- This is the bottom of the upright frame that carries a reception robot's body; it spreads the frame's load into the deck below.
- Datum: the frame's upright axis; x sideways, y to the back.
- Above: two steel tubes, 20 mm in x by 40 mm in y with 2 mm walls, centred at x = ±40.
- Below: a 4 mm deck that ends at y = ±96, with 9 mm holes at (±80, ±80) over four posts.
- Cables rise through a 44 mm hole in the deck's middle, and two pull cables through 10 mm holes at (64, 36) and (-64, -36). All three ways must stay open.
- Other brackets start at x = ±110.
- Load: a push on the robot gives 51 N m at this level, in any direction.
- 300 a year, indoors.

The tubes are steel and will be welded on, so the foot is steel too: a flat plate, laser-cut with all its holes and powder-coated together with the frame.

It is 190 mm square. That puts 10.5 mm of metal outside each 9 mm hole, and it stays within the deck and clear of the brackets.

The plate is 5 mm thick, which carries the push with ease. Two screws on one side hold 51 / (2 × 0.16) = 160 N each, 60 mm from the tubes' faces. That is 19,200 N mm on a section 172 mm wide beside the cable hole; at 5 mm thick its modulus is 717 mm³, so the stress is 27 MPa. Even if only half the width worked, S235 would have ample margin.

The 44 mm and 10 mm holes repeat those of the deck, so one grommet can line both plates.

CAD program (CadQuery, mm):

```python
"""Frame foot."""

import cadquery as cq

CARRIER_X = 214
LEVER_Z = -150
LEVER_R = 36
BOWDEN_HOLE = 10
POST_AT = 80
CABLE_HOLE = 44
FOOT_W = 190
PLATE_T = 5
CLEAR = {3: 3.4, 4: 4.5, 5: 5.5, 6: 6.6, 8: 9}


def corners(a, b):
    return [(a, b), (-a, b), (-a, -b), (a, -b)]


POST_SPOTS = corners(POST_AT, POST_AT)
BOWDEN_SPOTS = [(s * (CARRIER_X + LEVER_Z), s * LEVER_R) for s in (1, -1)]


def plate(width, length, radius, thickness, *patterns):
    flat = cq.Workplane("XY").rect(width, length).extrude(thickness).edges("|Z").fillet(radius)
    for d, spots in patterns:
        flat = flat.cut(cq.Workplane("XY").pushPoints(spots).circle(d / 2).extrude(thickness))
    return flat


result = plate(FOOT_W, FOOT_W, 14, PLATE_T, (CLEAR[8], POST_SPOTS), (CABLE_HOLE, [(0, 0)]), (BOWDEN_HOLE, BOWDEN_SPOTS))
```
